- Meshes with the driven rotor of an oil-flooded screw compressor and closes its pockets. Only contact between the lobes turns it, at 2495 rpm.
- The driven rotor lies 60 mm away and turns at 3742 rpm. It has four right-handed lobes, 76 mm across the tips, twisted 300° over 110 mm. Each tip has a 14 mm arc on its leading side, centred on the pitch circle, and a 3 mm crest behind.
- Datum: discharge wall of the casing, z toward the suction end. The bore is 76.12 mm, from z = 0 to 110.3.
- Bearings of 20 mm bore: z = -66 to -52, -52 to -38 and 135 to 149. A locknut M20 × 1 follows beyond -66. A 1 mm shim at -38 sets the end gap.
- Covers limit the shaft to z = -78 and 158.
- Gas at 8.6 bar, oil up to 110 °C.
- No profile grinder is available; 60 a year.

The speeds fix the ratio at 2 to 3, so four lobes need six flutes. The pitch radius is 36 mm, and the twist is 300 × 4 / 6 = 200°, left-handed.

Each flute is what the other rotor's tip sweeps out, plus 0.08 mm. One wall is therefore an arc of 14.08 mm, and the 3 mm crest generates the steeper one. The gap allows for flanks that are milled and polished instead of ground.

Lips of 2 mm radius stand outside the pitch circle and bring the tips to 76 mm. That leaves 0.06 mm to the bore, so the tips are ground, as are ends and bearing seats.

Below the flutes a core of about 44 mm remains. Shaft and flutes are one piece of ductile iron, which mills well. Necks of 26 mm give the bearings their shoulders. No drive is fitted, so the shaft stops 2 mm past the suction bearing.

The part in CadQuery (millimetres):

```python
"""Female rotor."""

from math import asin, cos, pi, sin, sqrt
import cadquery as cq

MALE_LOBES, FEMALE_LOBES, ROTOR_CENTRES, LOBE_R, CREST_R, LIP_R, ROTOR_L, WRAP = 4, 6, 60, 14, 3, 2, 110, 300
MALE_PITCH_R = ROTOR_CENTRES * MALE_LOBES / (MALE_LOBES + FEMALE_LOBES)
FEMALE_PITCH_R = ROTOR_CENTRES - MALE_PITCH_R
LOBE_GAP = 0.08
END_GAP = 0.1
RING_OVERHANG = 2
SUCTION_SEAT = 135
DISCHARGE_SEAT = -38
MALE = dict(d=2 * (MALE_PITCH_R + LOBE_R))
FEMALE = dict(d=2 * (FEMALE_PITCH_R + LIP_R), neck=26, bearing=(20, 47, 14), nut=(32, 6, 1))
SHIM_T = 1
SEAT_PRESS = 0.01


def stepped(start, steps):
    """A shaft from start through steps (diameter, end)."""
    profile = [(0, start)]
    for d, end in steps:
        profile += [(d / 2, profile[-1][1]), (d / 2, end)]
    profile.append((0, steps[-1][1]))
    return cq.Workplane("XZ").polyline(profile).close().revolve(360, (0, 0, 0), (0, 1, 0))


LOBE_RATIO, FLANKS = MALE_LOBES / FEMALE_LOBES, {1: LOBE_R, -1: CREST_R}  # side of the lobe: radius at its tip


def swung(point, angle):
    return point[0] * cos(angle) - point[1] * sin(angle), point[0] * sin(angle) + point[1] * cos(angle)


def lip_on_crest(crest):
    """How far the male's tip and the female's lip stand out of the line of centres when that lip passes the crest."""
    arm, reach = MALE["d"] / 2 - crest, crest + LOBE_GAP + LIP_R
    half = LOBE_RATIO * reach / 2
    from_pitch_point = (sqrt(half ** 2 + (1 + LOBE_RATIO) * (arm ** 2 - MALE_PITCH_R ** 2)) - half) / (1 + LOBE_RATIO)
    lip = 2 * asin((from_pitch_point + reach) / (2 * FEMALE_PITCH_R))
    return asin(from_pitch_point * cos(lip / 2) / arm), lip


def flute_wall(crest, lean):
    """Where the crest passes the female, when their common normal through the pitch point leans so far from the line of centres."""
    arm = MALE["d"] / 2 - crest
    from_pitch_point = sqrt(arm ** 2 - (MALE_PITCH_R * sin(lean)) ** 2) - MALE_PITCH_R * cos(lean)
    reach = from_pitch_point + crest + LOBE_GAP
    return swung((FEMALE_PITCH_R - reach * cos(lean), reach * sin(lean)), -LOBE_RATIO * asin(from_pitch_point * sin(lean) / arm))


def female_section():
    flutes = []
    for turn in [2 * pi * i / FEMALE_LOBES for i in range(FEMALE_LOBES)]:
        flute = []
        for side, crest in FLANKS.items():
            tip, lip = lip_on_crest(crest)
            points = [flute_wall(crest, (pi - lip) * i / 20) for i in range(11)] + [swung((FEMALE["d"] / 2, 0), lip - LOBE_RATIO * tip)]
            flute.append([swung((x, -side * y), turn) for x, y in points])
        flutes.append(flute)

    section = cq.Workplane("XY", origin=(0, 0, END_GAP)).moveTo(*flutes[0][0][-1])
    for (near, far), (following, _) in zip(flutes, flutes[1:] + flutes[:1]):
        section = (
            section
            .radiusArc(near[-2], -LIP_R)
            .radiusArc(near[0], LOBE_R + LOBE_GAP)
            .spline(far[1:-1], includeCurrent=True)
            .radiusArc(far[-1], -LIP_R)
            .radiusArc(following[-1], -FEMALE["d"] / 2)
        )
    return section.close()


def nut_seat(rotor):
    return DISCHARGE_SEAT - 2 * rotor["bearing"][2]


def thread_end(rotor):
    """The thread's relief lies under the thrust bearing's ring, so that the locknut has travel to spare."""
    return nut_seat(rotor) + RING_OVERHANG


def seat_d(rotor):
    return rotor["bearing"][0] + SEAT_PRESS


def thread_relief(rotor):
    """DIN 76: the threading tool and the grinding wheel run out in it."""
    return rotor["bearing"][0] - 1.6 * rotor["nut"][2]


def rotor_body(rotor, section, wrap, drive_end):
    """Helical lobes, necks, k5 bearing seats and the locknut's thread. The flanks are milled and polished, not profile ground"""
    shaft = stepped(nut_seat(rotor) - rotor["nut"][1] - 1, [
        (rotor["bearing"][0], nut_seat(rotor)),
        (thread_relief(rotor), thread_end(rotor)),
        (seat_d(rotor), DISCHARGE_SEAT + SHIM_T),
        (rotor["neck"], SUCTION_SEAT),
        *drive_end,
    ])
    return section.twistExtrude(ROTOR_L, wrap).union(shaft)


part = rotor_body(FEMALE, female_section(), -WRAP * MALE_LOBES / FEMALE_LOBES, [(seat_d(FEMALE), SUCTION_SEAT + 16)])

result = part.faces("<Z or >Z").edges().chamfer(1)
```
